An adjusting screw turns against this button, which passes the thrust to a regulator's range spring without turning the spring. Heights are in mm from the top of the spring at zero setting.
- Spring: 28 outside, 18.4 inside, up to 830 N.
- Screw: stainless, its tip a 118° cone from 2 to 6 wide. At zero setting the tip's end stands at 1.5 and a 13.5 wide collar on it at 5.5.
- Stainless housing bore 29, in which the button slides 6.8 down. It must not tilt or jam.
- A vent in the bore, whose upper edge is 9.5 below the datum, must stay open.
- Dry air, -20 to 65 °C. Annual need: 4,000.

Brass runs well against both the stainless screw and the stainless bore, and this is a simple piece to turn from bar.

The screw's tip sits in a dimple 7 wide, drilled 2 deep before its 118° point. The two cones match, so the tip centres itself and bears on a ring from 2 to 6 wide: 830 N on 25 mm² is 33 MPa. Contact near the axis also keeps the turning friction small, so the spring is not wound up.

The flange is 28.8 across in the 29 bore and 5 thick. That thickness keeps it square, yet stays 0.5 below the screw's collar. At full travel its underside is 6.8 down, 2.7 above the vent.

A boss 18 wide and 3 long centres the spring from inside. It also leaves 3.9 mm of metal under the dimple's point.

CAD program (build123d, mm):

```python
"""Spring button."""

from math import radians, tan
from build123d import *

BREAK = 0.2
CHAMFER = 0.5
POINT = 140  # carbide drill point
BOSS_D = 18
BOSS_H = 3
BUTTON_D, BUTTON_H, DIMPLE_D, DIMPLE_DEPTH, DIMPLE_ANGLE = 28.8, 5, 7, 2, 118


def turn(*outline, mode=Mode.ADD):
    """Revolves an outline of (diameter, z) about Z."""
    with BuildSketch(Plane.XZ, mode=Mode.PRIVATE) as section:
        Polygon(*[(d / 2, z) for d, z in outline], align=None)
    revolve(section.sketch, Axis.Z, mode=mode)


def rims(piece, *places):
    """The circular edges about Z at these (diameter, z)."""
    circles = piece.edges().filter_by(GeomType.CIRCLE)
    return [e for e in circles for d, z in places if abs(2 * e.radius - d) < 1e-3 and (e.arc_center - Vector(0, 0, z)).length < 1e-3]


def point(d, angle=POINT):
    """Length of a drill's point."""
    return d / 2 / tan(radians(angle / 2))


def drill(plane, d, depth, angle=POINT):
    """A drilled hole along the plane's normal, with its point."""
    add(plane * Solid.make_cylinder(d / 2, depth).fuse(Pos(0, 0, depth) * Solid.make_cone(d / 2, 0, point(d, angle))), mode=Mode.SUBTRACT)


with BuildPart() as button:
    turn((0, -BOSS_H), (BOSS_D, -BOSS_H), (BOSS_D, 0), (BUTTON_D, 0), (BUTTON_D, BUTTON_H), (0, BUTTON_H))
    drill(Plane((0, 0, BUTTON_H), z_dir=(0, 0, -1)), DIMPLE_D, DIMPLE_DEPTH, DIMPLE_ANGLE)
    chamfer(rims(button, (BOSS_D, -BOSS_H)), CHAMFER)
    chamfer(rims(button, (BUTTON_D, 0), (BUTTON_D, BUTTON_H)), BREAK)

result = button.part
```
